Parcels enter a drone's cargo pod through a 156 x 92 mm opening in its flat tail, and the closure must keep out rain and dust yet let the hull breathe 10 L/min at 1 mbar through a mesh that passes 2.3 L/min per cm². With the opening's centre as datum, a frame 5 mm thick surrounds it with a window of 172 x 108 mm and 21 mm corners, a hollow seal 6 mm wide and 4 mm high that wants 1 mm of squeeze lies on the tail inside that window and pushes with 30 N, a hinge has four M2.5 screws at x = 69.5, y = ±4 and ±12.5, and a quarter-turn latch of 16 mm with flats 13.5 mm apart sits at x = -63. The yearly number is 100.

The door is a flat panel with holes, so it is laser-cut from 6061-T6 sheet and anodised, with no tool to pay off. At 2 mm thick it lies flush with the frame and leaves 3 mm behind it, which squeezes the 4 mm seal by the 1 mm it wants.

The outline is 170 x 106 mm with 20 mm corners. It clears the frame by 1 mm all round and overlaps the opening by 7 mm, enough for the seal to run on.

Breathing needs 10 / 2.3 = 4.35 cm² of open mesh. Seven holes of 9 mm give 4.45. They stand 12 mm apart, one in the middle and six round it, so 3 mm bars between them back the mesh. The latch's hole keeps its two flats, with 0.15 mm of play, so the barrel can't turn with the knob.

The part in FreeCAD (millimetres):

```python
"""Door."""

import math

import FreeCAD as App
import Part
from FreeCAD import Vector

CLEAR = {2.5: 2.9, 3: 3.4, 4: 4.5}  # clearance holes
SCREW_PITCH = 8.5
LID_CATCH_HOLES = (16, 0, 90)
MOVING_LEAF_HOLES = [(LID_CATCH_HOLES[0], y, 90) for y in (-8.25, 8.25)]
VENT_AT = (0, 12)
VENT_HOLE_D = 9
VENT_PITCH = 12
DOOR = (170, 106)
DOOR_GAP = 1
DOOR_CORNER = 20
DOOR_T = 2
LOCK_X = -63
LOCK_D = 16
LOCK_FLATS = 13.5

Z = Vector(0, 0, 1)


def hole_pair(seat, pair):
    """Places of the two screws of a fitting."""
    x, y, angle = pair
    fitting = seat * App.Placement(Vector(x, y, 0), App.Rotation(Z, angle))
    return [fitting.multVec(Vector(side * SCREW_PITCH / 2, 0, 0)) for side in (-1, 1)]


DOOR_HINGE_SEAT = App.Placement(Vector((DOOR[0] + DOOR_GAP) / 2, 0, 0), App.Rotation(Z, 180))


def double_d(grow):
    """The section of the door latch's barrel."""
    r = LOCK_D / 2 + grow
    y = LOCK_FLATS / 2 + grow
    x = math.sqrt(r**2 - y**2)
    a, b, c, d = Vector(x, -y, 0), Vector(x, y, 0), Vector(-x, y, 0), Vector(-x, -y, 0)
    return Part.Face(Part.Wire([
        Part.Arc(a, Vector(r, 0, 0), b).toShape(),
        Part.LineSegment(b, c).toShape(),
        Part.Arc(c, Vector(-r, 0, 0), d).toShape(),
        Part.LineSegment(d, a).toShape(),
    ]))


door = Part.makeBox(DOOR[0], DOOR[1], DOOR_T, Vector(-DOOR[0] / 2, -DOOR[1] / 2, 0))
corners = [e for e in door.Edges if e.BoundBox.ZLength > DOOR_T / 2]
door = door.makeFillet(DOOR_CORNER, corners)

lock = double_d(0.15).translated(Vector(LOCK_X, 0, 0))
holes = [lock.extrude(Vector(0, 0, DOOR_T))]

vent = Vector(VENT_AT[0], VENT_AT[1], 0)
holes.append(Part.makeCylinder(VENT_HOLE_D / 2, DOOR_T, vent))
for i in range(6):
    angle = math.radians(60 * i)
    place = vent + Vector(VENT_PITCH * math.cos(angle), VENT_PITCH * math.sin(angle), 0)
    holes.append(Part.makeCylinder(VENT_HOLE_D / 2, DOOR_T, place))

for pair in MOVING_LEAF_HOLES:
    for place in hole_pair(DOOR_HINGE_SEAT, pair):
        holes.append(Part.makeCylinder(CLEAR[2.5] / 2, DOOR_T, place))

result = door.cut(holes)
Part.show(result)
```
